A drone's nose has a flat camera window, whose clear pane is bonded into a recess. The part wanted here covers the pane's glued border and holds it down.

Measured in the window's plane, from its datum point:
- The recess is 28.3 mm wide and 1.55 mm deep. Its foot is a half circle of R14.15 centred 23.7 mm below the datum; straight flanks run to 8.6 mm above it, then R48.15 arcs lead to a top arc of R8.15 centred 29.7 mm above.
- The pane fills the lowest 0.75 mm of the recess.
- The clear opening runs parallel to the recess, 1.35 mm inside its edge, and must stay free for the cameras.
- It is pressed down by a flat plate while the glue sets, and the plate must not rest on the nose.
- Outdoor use in sun and dust. 100 a year.

What is left for this piece is a narrow closed ring in a recess with 0.8 mm of depth above the pane. I cut it from 1 mm 5052 aluminium sheet by laser. At this width a sintered nylon ring would be floppy and rough-edged, while sheet metal comes off the laser flat and true to outline.

The ring is 1.2 mm wide. Its inner edge lies on the edge of the clear opening, so it hides the whole glued border and takes nothing from the view. Its outer edge leaves 0.15 mm to the recess all round, which lets it drop in and gives spare glue somewhere to go.

With 1 mm of thickness it stands 0.2 mm proud of the nose, so the flat plate presses on the ring alone. Anodising protects it outdoors; the colour is red. It has no holes, as glue holds it to the pane.

The model, in CadQuery:

```python
"""Window rim."""

import math
import cadquery as cq

WINDOW_R, WINDOW_LOW, WINDOW_FLANK, WINDOW_TOP_R, WINDOW_HIGH = 14, -23.7, 48, 8, 29.7  # arcs of the rim, along the facet
RIM_W = 1.2
RIM_T = 1


def polar(r, degrees):
    return r * math.cos(math.radians(degrees)), r * math.sin(math.radians(degrees))


def window_points(inset):
    """Ends and middles of the four arcs and two flanks of the window, from the right flank's foot."""
    r, flank, top = WINDOW_R - inset, WINDOW_FLANK - inset, WINDOW_TOP_R - inset
    reach = math.sqrt((WINDOW_FLANK - WINDOW_TOP_R) ** 2 - (WINDOW_FLANK - WINDOW_R) ** 2)
    y, turn = WINDOW_HIGH - reach, math.degrees(math.atan2(reach, WINDOW_FLANK - WINDOW_R))
    on_flank = lambda a: (WINDOW_R - WINDOW_FLANK + polar(flank, a)[0], y + polar(flank, a)[1])
    right = [(r, WINDOW_LOW), (r, y), on_flank(turn / 2), on_flank(turn)]
    return [*right, (0, WINDOW_HIGH + top), *((-x, v) for x, v in right[::-1]), (0, WINDOW_LOW - r)]


def window(plane, inset):
    p = window_points(inset)
    return (
        cq.Workplane(plane)
        .moveTo(*p[0])
        .lineTo(*p[1])
        .threePointArc(p[2], p[3])
        .threePointArc(p[4], p[5])
        .threePointArc(p[6], p[7])
        .lineTo(*p[8])
        .threePointArc(p[9], p[0])
        .close()
    )


rim = window("XY", 0).extrude(RIM_T).cut(window("XY", RIM_W).extrude(RIM_T))

result = rim
```
